A suction gripper hangs from a robot's bracket by a threaded bushing with a flange below the bracket. This nut clamps it from above.

- Datum: the flange's upper face, on which the bracket rests.
- Bushing thread: M12 × 1, usable from 2.5 to 12.8 mm above the datum.
- Bracket: 3 to 9 mm thick, with a hole of up to 12.5 mm. The nut must lie wholly on usable thread at either thickness.
- Axial load: 100 N from handling, besides the clamping force.
- Tightened with an ordinary spanner, and fitted either way up.
- Room: 22 mm across.
- Quantity: 40,000 a year.

The thickest bracket sets the height. At 9 mm it leaves 12.8 − 9 = 3.8 mm of usable thread, so the nut is 3.5 mm thick, which is three and a half pitches.

It is drilled, tapped and chamfered on 17 mm hexagon brass bar, then parted off. The bar supplies the spanner flats, and its corners stay within 20 mm.

Both faces are chamfered at the corners and countersunk to 12.6 mm, so either may face the bracket and the thread starts easily. The bearing ring runs from 12.6 to 16.6 mm across, or 92 mm². With the bushing centred it lies just outside the largest hole, and 100 N adds about 1 MPa.

The part in CadQuery (millimetres):

```python
"""Mounting nut. Its lower face is on z = 0, which lies the bracket's thickness above the datum."""

import math
import cadquery as cq

M12 = 12
NUT_AF = 17
NUT_H = 3.5
NUT_FACE_D = 16.6
NUT_SINK_D = 12.6


def turned(outline):
    """The solid turned from the half section between the axis and these (diameter, z) corners."""
    points = [(0, outline[0][1]), *[(d / 2, z) for d, z in outline], (0, outline[-1][1])]
    return cq.Workplane("XZ").polyline(points).close().revolve(360, (0, 0, 0), (0, 1, 0))


def hexagon(across_flats):
    """A hexagon with two flats square to y."""
    return cq.Workplane("XY").polygon(6, across_flats / math.cos(math.radians(30)))


def corners_off(across_flats, height, face_d, angle=45):
    """Outline that chamfers a hexagon's corners, down to face_d at both ends."""
    clear_d = 1.2 * across_flats
    rise = (clear_d - face_d) / 2 * math.tan(math.radians(angle))
    return [(face_d, 0), (clear_d, rise), (clear_d, height - rise), (face_d, height)]


def nut_outline():
    return corners_off(NUT_AF, NUT_H, NUT_FACE_D, 30)


nut = (
    hexagon(NUT_AF)
    .extrude(NUT_H)
    .intersect(turned(nut_outline()))
    .faces(">Z")
    .workplane(origin=(0, 0, NUT_H))
    .cskHole(M12, NUT_SINK_D, 90)
    .faces("<Z")
    .workplane(origin=(0, 0, 0))
    .cskHole(M12, NUT_SINK_D, 90)
)

result = nut
```
